- Carries a robot arm's hand under the end of its lifting stage, offset to one side. The robot has a left and a right arm.
- Datum: middle of the stage's end face, 30 mm wide (x) and 57 mm deep (y).
- Stage: M6 threads, 15 mm deep, at (0, −7.5) and (0, 21).
- Hand: flat top with two M5 threads at (−28, −34.5) and (−28, −56.5).
- Three 4 mm air tubes and a 4 mm lead leave the stage side by side at (0, −19), from a chamber 22 mm wide.
- Load: hand and part of 5 kg, centred 265 mm below; 15 m/s² upward and 14 m/s² along x.
- Numbers: 800 a year.

Left and right hands need the same offset mirrored. A flat plate with plain through holes can simply be turned over, so one piece serves both. It is laser-cut from 12 mm 6061-T6, and its holes are finished on the mill.

The sideways start twists it most: 5 × 14 × 0.265 = 19 N m. Beside the tube slot two strips of plate are left, at their narrowest 8 mm (to the outline's inner corner) and 15 mm; if they take it all by twisting, the shear there is about 31 MPa. Strength would allow less thickness; I keep 12 mm because any twist here is magnified down at the part.

All threads are in the neighbours. M6 screws enter the stage from below, and M5 screws enter the hand from above. The slot is 24 × 12 mm, 1 mm wider than the chamber at each end, so the tubes do not rub on the plate's edge. The outline narrows to the stage's 30 mm at the back.

CAD program (FreeCAD, mm):

```python
"""Hand plate. The middle of the stage's end face is at (63, 61.5, -116); the plate lies below it."""

import FreeCAD as App
import Part
from FreeCAD import Vector

UP = Vector(0, 0, 1)
DOWN = Vector(0, 0, -1)


def about(centre, half):
    return centre - half, centre + half


def middle(span):
    return (span[0] + span[1]) / 2


def size(span):
    return span[1] - span[0]


CLEAR = {3: 3.4, 4: 4.5, 5: 5.5, 6: 6.6, 8: 9}
PLATE = 12

HG15_BLOCK_H = 28  # HIWIN HG15
STAGE_X = (-20, 20)
SLIDE_X = (STAGE_X[1] + HG15_BLOCK_H, STAGE_X[1] + HG15_BLOCK_H + 30)
SLIDE_Y = (33, 90)
SLIDE_Z = (-116, 650)
SLIDE_PORTS = [(middle(SLIDE_X), 54), (middle(SLIDE_X), 82.5)]
HAND_Z, HAND_AT = (SLIDE_Z[0] - PLATE, SLIDE_Z[0]), (35, 16)
HAND_PLATE = [(12, -5, 4), (SLIDE_X[1] + 12, -5, 4), (SLIDE_X[1] + 12, 50, 4), (SLIDE_X[1], 70, 6), (SLIDE_X[1], SLIDE_Y[1], 2), (SLIDE_X[0], SLIDE_Y[1], 2), (SLIDE_X[0], 50, 6), (12, 38, 4)]
HAND_PLATE_SCREWS = [Vector(x, y, HAND_Z[0]) for x, y in SLIDE_PORTS]  # M6, from below
HAND_SCREWS = [Vector(HAND_AT[0], y, HAND_Z[1]) for y in about(HAND_AT[1], 11)]  # M5, from above
TUBE_X = middle(SLIDE_X)
TUBE_Y = 42.5


def slab(corners, span):
    """A slab along UP through corners (x, y, radius)."""
    points = [Vector(x, y, span[0]) for x, y, _ in corners]
    solid = Part.Face(Part.makePolygon(points + points[:1])).extrude(UP * size(span))
    for x, y, radius in corners:
        centre = Vector(x, y, middle(span))
        edges = [e for e in solid.Edges if e.CenterOfMass.distanceToPoint(centre) < 0.01]
        solid = solid.makeFillet(radius, edges)
    return solid


def oblong(x, y, length, width, span):
    """A slot's body along UP, with its length along x."""
    r = width / 2
    x0, x1 = about(x, length / 2 - r)
    z = span[0]
    a, b = Vector(x0, y - r, z), Vector(x1, y - r, z)
    c, d = Vector(x1, y + r, z), Vector(x0, y + r, z)
    wire = Part.Wire([
        Part.LineSegment(a, b).toShape(),
        Part.Arc(b, Vector(x1 + r, y, z), c).toShape(),
        Part.LineSegment(c, d).toShape(),
        Part.Arc(d, Vector(x0 - r, y, z), a).toShape(),
    ])
    return Part.Face(wire).extrude(UP * size(span))


def rods(d, points, way, length):
    return [Part.makeCylinder(d / 2, length, p, way) for p in points]


plate = slab(HAND_PLATE, HAND_Z)
for rod in rods(CLEAR[6], HAND_PLATE_SCREWS, UP, PLATE) + rods(CLEAR[5], HAND_SCREWS, DOWN, PLATE):
    plate = plate.cut(rod)
plate = plate.cut(oblong(TUBE_X, TUBE_Y - 1, 24, 12, HAND_Z))

result = plate
Part.show(result)
```
